A robot arm stands on a welded plinth, and this piece is one side of the plinth's bottom frame.

- Datum: plinth centre, at floor level. The frame measures 1,200 mm (x) by 1,160 mm (y) outside; this side's outer face lies at x = 600.
- Front and back members, 50 mm wide and 75 mm high, meet it at the corners. Their ends are cut at 45°, longest outside.
- An upper frame, 50 mm wide and flush outside, rests on it at z = 75 and is welded on.
- Load: up to 4.2 kN downward (half the machine's weight plus the arm's overturning), at worst on 100 mm of length.
- Indoor workshop floor, washed now and then; painted after welding, with no open ends where water can enter.
- 1,200 a year.

The neighbours settle the outside: 50 mm wide, 75 mm high and 1,160 mm along the outer face. What remains is the section and its wall.

A solid bar would weigh about 29 kg/m. I take S235 hollow section with a 3 mm wall, about 5.5 kg/m, which is sold in this size and welds without preparation. If the whole 4.2 kN lands on 100 mm of length, the two upright walls see 4,200 / (2 × 3 × 100) = 7 MPa, so strength doesn't ask for more.

Both ends are sawn at 45°, which leaves 1,060 mm on the inner face. The mitres match the neighbours and close both tubes once welded all round. A square butt joint would leave one tube open at each corner and need a cap. The rail has no holes, so sawing is its only shaping step.

The model, in CadQuery:

```python
"""Lower side rail, drawn along x about its own centre, with its outer (longer) face toward -y.

In the plinth it is turned by +90 degrees about z, and its centre lies at (575, 0, 37.5).
"""

import cadquery as cq

PLINTH_D = 1160
RAIL_W, RAIL_WALL, RAIL_R = 50, 3, 5
LOWER_RAIL_H = 75
length = PLINTH_D
height = LOWER_RAIL_H

# tube, overlong so that the mitres trim both ends
blank = length + 2 * RAIL_W
bore = (
    cq.Workplane("XY")
    .box(blank, RAIL_W - 2 * RAIL_WALL, height - 2 * RAIL_WALL)
    .edges("|X")
    .fillet(RAIL_R - RAIL_WALL)
)
tube = (
    cq.Workplane("XY")
    .box(blank, RAIL_W, height)
    .edges("|X")
    .fillet(RAIL_R)
    .cut(bore)
)

# 45 degree mitres, seen from above
mid = (length - RAIL_W) / 2
mitres = (
    cq.Workplane("XY")
    .polyline([
        (-mid - RAIL_W, -RAIL_W),
        (mid + RAIL_W, -RAIL_W),
        (mid - RAIL_W, RAIL_W),
        (-mid + RAIL_W, RAIL_W),
    ])
    .close()
    .extrude(height, both=True)
)

result = tube.intersect(mitres)
```
